In a rover's camera head a worm turns in one small ball bearing, 4 × 13 × 5, that takes its thrust both ways, up to 90 N. The bearing sits in a block and stands 0.2 mm proud of the block's face. We need the piece that holds it in from that side.

From the worm's axis, the block's face is 24 mm wide and reaches 9.5 mm up; a mounting foot begins 13 mm below. It has M2 threads 9.25 mm to each side of the axis. A retaining clip, 7 mm across, turns with the worm just in front of the bearing and must run free.

The bearing's outer ring must be gripped without play, whatever its exact width. Three a year.

To grip the ring every time, the cap must touch only the bearing and never the block. The ring stands 0.2 mm proud, so a flat plate does that with no machined step. I laser-cut it from 2 mm 6061-T6.

The bore is 10.5 mm. That overlaps the 13 mm outer ring by 1.25 mm all round and leaves 1.75 mm round the turning clip. The outline is 24 × 19 mm with 7 mm corners, in line with the block's sides and top and 3.5 mm clear of its foot.

Two 2.4 mm holes pass the M2 screws. A 6 mm screw then has 3.8 mm of thread in the block. Because the cap bridges a gap, hard tightening would bend it, so the screws get only 0.15 N m.

CAD program (CadQuery, mm):

```python
"""Pillow cap. Clamps the outer ring of the worm's bearing, with its screws at 0.15 N m; the E-clip turns freely in its bore."""

import cadquery as cq

CLEAR = {2: 2.4, 2.5: 2.9, 3: 3.4, 4: 4.5, 5: 5.5}
PILLOW = (24, 9.5, 10)
PILLOW_CAP_T, PILLOW_CAP_SCREW = 2, 9.25


def both(points):
    """The points and their mirror images, in order round an outline."""
    return [*points, *[(-p[0], *p[1:]) for p in reversed(points)]]


PILLOW_CAP_SCREWS = both([(PILLOW_CAP_SCREW, 0)])

cap = (
    cq.Workplane("XY")
    .box(PILLOW[0], 2 * PILLOW[1], PILLOW_CAP_T, centered=(True, True, False))
    .edges("|Z")
    .fillet(7)
    .faces(">Z")
    .workplane(origin=(0, 0, PILLOW_CAP_T))
    .hole(10.5)
    .pushPoints(PILLOW_CAP_SCREWS)
    .hole(CLEAR[2])
)

result = cap
```
